An inner frame lifts the electronics deck above the robot's battery. Design its lengthwise member; one runs down each side. Positions are along the robot, from the rear axle.

Two upright legs, 30 mm square, are welded under it at 145 and 745 mm. Three cross members of the same section butt against its inner side at 40, 372 and 745 mm. The deck lies on top and is screwed down at 110, 440 and 620 mm into solid steel bosses of 12 mm diameter, which are welded into your member.

Deck, electronics and body panels weigh about 50 kg, shared by two members. Somebody may also lean on the body with 300 N, all of it on one side, even at the deck's rear end, at −195 mm. It is dry inside, apart from condensation. 200 a year.

Square tube of 30 × 2 mm matches the legs and cross members, so all ends are sawn square. Fillets run across the flat faces; where a wall meets a rounded corner, of 4 mm radius, the weld fills the groove. On top, all welds are ground flush for the deck. S235 tube is sawn to length and drilled, with no other work before welding. The welded frame is painted against condensation.

Midway between the legs, half the deck plus the lean gives 550 × 600 / 4 = 83 N m. A lean on the deck's rear end is worse: 300 × 340 = 102 N m at the rear leg, where the full section's 1,810 mm³, with its rounded corners, see 56 MPa. At the boss hole 35 mm further back, ignoring the boss, it is 78 MPa, a third of S235's yield.

The length is 765 mm, from 10 to 775. That leaves 15 mm beyond the outer cross members for the weld to run round.

Three holes of 12.2 mm go straight through top and bottom, 100, 430 and 610 mm from the rear end. The boss is welded to both walls, so the deck's screws pull on solid steel; a thread in a 2 mm wall would strip.

The model, in OpenSCAD:

```openscad
// Frame rail. Drawn along z from its rear end, which lies 10 ahead of the rear axle; its y, here called LEFT, points up in the robot.

$fn = 96;

SQUARE = 30;
SQUARE_WALL = 2;
CROSS_X = [40, 372, 745];
DECK_BOLTS = [110, 440, 620];  // x

LONG_X = [CROSS_X[0] - SQUARE, CROSS_X[2] + SQUARE];
BOSS_HOLE = 12.2;
eps = 0.01;


module rounded_rectangle(width, height, radius) {
    offset(r = radius)
        square([width - 2 * radius, height - 2 * radius], center = true);
}

module box_tube(width, height, wall, length) {
    difference() {
        linear_extrude(length)
            rounded_rectangle(width, height, 2 * wall);
        translate([0, 0, -eps])
            linear_extrude(length + 2 * eps)
                rounded_rectangle(width - 2 * wall, height - 2 * wall, wall);
    }
}


difference() {
    box_tube(SQUARE, SQUARE, SQUARE_WALL, LONG_X[1] - LONG_X[0]);
    for (x = DECK_BOLTS)
        translate([0, 0, x - LONG_X[0]])
            rotate([90, 0, 0])
                cylinder(d = BOSS_HOLE, h = 2 * SQUARE, center = true);
}
```
